- Holds the rear of a conduit rail above a robot's forearm.
- Below: a flat pad, 60 mm wide, with one M8 thread 22 deep on its centre line, 30 mm from the pad's end. The corners of that end are rounded to 29 mm.
- Above: the flat underside of a 45 mm wide rail, 120 mm over the pad. One M8 screw comes down through the rail into the pad and clamps everything, with about 14 kN.
- A conduit on the rail can pull 200 N sideways, 280 mm above the pad.
- The forearm swings the stand round with the robot and tilts it, from 35° nose up to 130° nose down. It does not roll.
- 60 a year.

This is a spacer under a clamping screw, so the simplest piece is a length of profile sawn square: 45 × 45 aluminium, 120 long. Its own 10.2 mm core hole lets the M8 screw through, so nothing needs drilling.

The screw's 14 kN on about 1,800 mm² presses with 8 MPa. The sideways pull tips the stand with 200 × 0.28 = 56 N·m. The clamped foot starts to open when the moment reaches preload × section modulus / area: 14,000 × 13,900 / 1,800 = 108,000 N·mm, or 108 N·m. That is 1.9 times the pull's moment, so the foot stays shut. It would tip right over its edge, 22.5 mm from the screw, only at 14,000 × 0.0225 = 315 N·m. A round tube of the screw's size would have a far shorter lever.

The section matches the rail's width, so the faces line up. Below, two corners of the square overhang the pad's round end by 1.4 mm, too little to weaken the foot. The saw cut sets both length and squareness.

The part in FreeCAD (millimetres):

```python
"""Short stand."""

import FreeCAD as App
import Part
from FreeCAD import Vector

TOP_PAD_FACE = (616, 554)
PROFILE, SLOT, PROFILE_BORE = 45, 6, 10.2
PROFILE_SECTION = [
    App.Rotation(Vector(0, 0, 1), 90 * k).multVec(Vector(u, v, 0))
    for k in range(4)
    for u, v in (
        (PROFILE / 2, -PROFILE / 2),
        (PROFILE / 2, -SLOT / 2),
        (PROFILE / 2 - SLOT, -SLOT / 2),
        (PROFILE / 2 - SLOT, SLOT / 2),
        (PROFILE / 2, SLOT / 2),
    )
]
RAIL_Z = 736

length = RAIL_Z - TOP_PAD_FACE[0]
section = Part.Face(Part.makePolygon(PROFILE_SECTION + PROFILE_SECTION[:1]))
bar = section.extrude(Vector(0, 0, length))
bar = bar.cut(Part.makeCylinder(PROFILE_BORE / 2, length + 2, Vector(0, 0, -1)))

result = bar
Part.show(result)
```
